Each wheel leg of a mobile robot is steered through a gear on its slewing bearing. Please design that gear; we build 40 a year.

Heights are from the top of the bearing's inner ring. The ring has a 35 mm bore and eight M4 through threads on a 45 mm circle, with 8 mm of each free from above. The gear rises through a 68 mm hole in a plate whose top is at 10.7. The pinion has 18 teeth, module 1.5, 20° pressure angle, and stands 54 mm off the axis from height 15 to 28. A roof lies from 36 to 41, with a 40 mm opening. Above it, the gear carries an encoder ring of 30 mm bore, from 42 to 47. A rubber bush of 21.94 mm outside diameter sits inside from 38 to 47, and a 7 mm cable runs up the middle.

Peak steering torque is 54 N m over ±170°. The space is dry and closed.

The 54 mm centre distance and 18-tooth pinion fix 54 teeth on an 81 mm pitch circle. At peak the tooth force is 54 / 0.0405 = 1,330 N. On a 12 mm face that bends the root with about 1,330 / (12 × 1.5 × 0.41) = 180 MPa, in both directions. That calls for 42CrMo4 rather than aluminium.

Gear, hub and encoder neck are one turned piece, so the encoder reads the teeth without a joint between them. The hub is 56 mm across, which passes the plate's hole and stays below the tooth roots, so the hob runs out freely on both sides. A 2 mm spigot centres the gear in the bearing ring with 0.08 mm of play.

Eight M4 screws pass down through the hub. Their heads end 3 mm below the roof. Above them a 34 mm neck passes the opening and steps to 29.94 mm, which leaves an adhesive gap for the encoder ring. The 22 mm bore takes the cable and the bonded bush. The gear is blackened.

The model, in build123d:

```python
"""Steering gear. z = 0 is the floor under the wheel; the top of the bearing's inner ring, from which the brief counts heights, is RING_TOP, z = 246."""

import math
from collections import defaultdict, namedtuple
from functools import cache
from build123d import *

SLIP = 0.08
BOND = 0.06
LEAD = 0.5  # lead-in chamfer
CLEARANCE = {2: 2.4, 2.5: 2.9, 3: 3.4, 4: 4.5, 5: 5.5, 6: 6.6, 8: 9}
RING_Z = 231
RING = (35, 95, 15)
RING_PCD = (45, 83)
RING_HOLES = 8
MODULE = 1.5
GEAR_TEETH = 54
GEAR_Z = 261
GEAR_W = 12
BACKLASH = 0.1
CASE_TOP = 287
GEAR_BORE = 22
Z = Vector(0, 0, 1)


def polar(r, angle):
    return r * math.cos(math.radians(angle)), r * math.sin(math.radians(angle))


def circle_of(pcd, count, start=0):
    return [polar(pcd / 2, start + 360 * k / count) for k in range(count)]


def eased(points, round_off):
    """For each corner (x, y, size): where its chamfer or radius starts, its middle, and where it ends."""
    for before, corner, after in zip([points[-1], *points], points, [*points[1:], points[0]]):
        at, size = Vector(*corner[:2]), corner[2] if len(corner) > 2 else 0
        a, b = ((Vector(*p[:2]) - at).normalized() for p in (before, after))
        half = math.acos(max(-1, min(1, a.dot(b)))) / 2
        reach = size / math.tan(half) if round_off and size else size
        middle = at + (a + b).normalized() * (size / math.sin(half) - size) if round_off and size else None
        yield at + a * reach, middle, at + b * reach


def plan(points, round_off=True):
    """A flat outline; a third number is that corner's radius."""
    corners, edges = list(eased(points, round_off)), []
    for (start, middle, end), (onward, _, _) in zip(corners, corners[1:] + corners[:1]):
        if (end - start).length > 1e-6:
            edges.append(Edge.make_line(start, end) if middle is None else Edge.make_three_point_arc(start, middle, end))
        if (onward - end).length > 1e-6:
            edges.append(Edge.make_line(end, onward))
    face = Face(Wire(edges))
    return face if face.normal_at().Z > 0 else -face


def half_section(points, round_off=False):
    """The section of a round piece, (radius, z); a third number is that corner's chamfer."""
    return Plane.XZ * plan(points, round_off)


def gear_outline(teeth):
    """Involute teeth, 20 degrees, one of them on +x."""
    pitch = MODULE * teeth / 2
    base, tip, root = pitch * math.cos(math.radians(20)), pitch + MODULE, pitch - 1.25 * MODULE
    involute = lambda r: math.tan(a := math.acos(min(1, base / r))) - a
    half = lambda r: math.degrees((math.pi * MODULE / 2 - BACKLASH) / 2 / pitch + involute(pitch) - involute(r))
    radii, edges = [root + (tip - root) * k / 5 for k in range(6)], []
    for k in range(teeth):
        at, step = 360 * k / teeth, 360 / teeth
        rising = [Vector(*polar(r, at - half(r))) for r in radii]
        falling = [Vector(*polar(r, at + half(r))) for r in reversed(radii)]
        edges += [Edge.make_spline(rising), Edge.make_three_point_arc(rising[-1], polar(tip, at), falling[0]), Edge.make_spline(falling),
                  Edge.make_three_point_arc(falling[-1], polar(root, at + step / 2), polar(root, at + step - half(root)))]
    return Face(Wire(edges))


Bore = namedtuple("Bore", "at along d depth tap tap_depth sink ream blind")


def plain(d, at, along, depth, blind=False):
    return Bore(Vector(at), along, d, depth, 0, 0, 0, 0, blind)


def clear(m, at, along, depth):
    return plain(CLEARANCE[m], at, along, depth)


def drill(holes):
    """Cuts these holes into the piece that is being built."""
    alike = defaultdict(list)
    for hole in holes:
        alike[hole[2:]].append(Plane(hole.at, z_dir=hole.along))
    for (d, depth, tap, tap_depth, sink, ream, blind), planes in alike.items():
        r, wide, end = d / 2, (tap or ream or d) / 2, depth + 0.2 * (not blind)
        mouth = [(0, -1), (sink / 2, -1), (sink / 2, 0), (r, sink / 2 - r)] if sink else [(0, -0.2), (wide, -0.2)]
        bottom = [(wide, tap_depth), (r, tap_depth)] * (wide > r) + [(r, end), (0, end + 0.6 * r)] if blind else [(wide, end), (0, end)]
        cutter = Solid.revolve(half_section(mouth + bottom), 360, Axis.Z)
        add([plane * cutter for plane in planes], mode=Mode.SUBTRACT)


GEAR_SCREWS, RING_SCREWS = (circle_of(pcd, RING_HOLES, 180 / RING_HOLES) for pcd in RING_PCD)
YOKE_BOSS = 56
GEAR_TIP = MODULE * (GEAR_TEETH + 2) / 2
GEAR_TOP = GEAR_Z + GEAR_W
RING_TOP = RING_Z + RING[2]
GEAR_NECK = 30
GEAR_HUB = GEAR_TOP + 2
STEERING_GEAR = [(GEAR_BORE / 2, RING_TOP - 2, 1), ((RING[0] - SLIP) / 2, RING_TOP - 2, LEAD), ((RING[0] - SLIP) / 2, RING_TOP), (YOKE_BOSS / 2, RING_TOP, LEAD), (YOKE_BOSS / 2, GEAR_Z), (GEAR_TIP, GEAR_Z),
                 (GEAR_TIP, GEAR_TOP), (YOKE_BOSS / 2, GEAR_TOP), (YOKE_BOSS / 2, GEAR_HUB, LEAD), (GEAR_NECK / 2 + 2, GEAR_HUB), (GEAR_NECK / 2 + 2, CASE_TOP + 1),
                 ((GEAR_NECK - BOND) / 2, CASE_TOP + 1), ((GEAR_NECK - BOND) / 2, CASE_TOP + 7, LEAD), (GEAR_BORE / 2, CASE_TOP + 7, 1)]
STEERING_GEAR_HOLES = [clear(4, (x, y, GEAR_HUB), -Z, GEAR_HUB - RING_TOP) for x, y in GEAR_SCREWS]


@cache
def make_steering_gear():
    with BuildPart() as gear:
        revolve(half_section(STEERING_GEAR), Axis.Z)
        extrude(Plane.XY.offset(RING_Z) * gear_outline(GEAR_TEETH), 80, mode=Mode.INTERSECT)
        drill(STEERING_GEAR_HOLES)
    return gear.part


result = make_steering_gear()
```
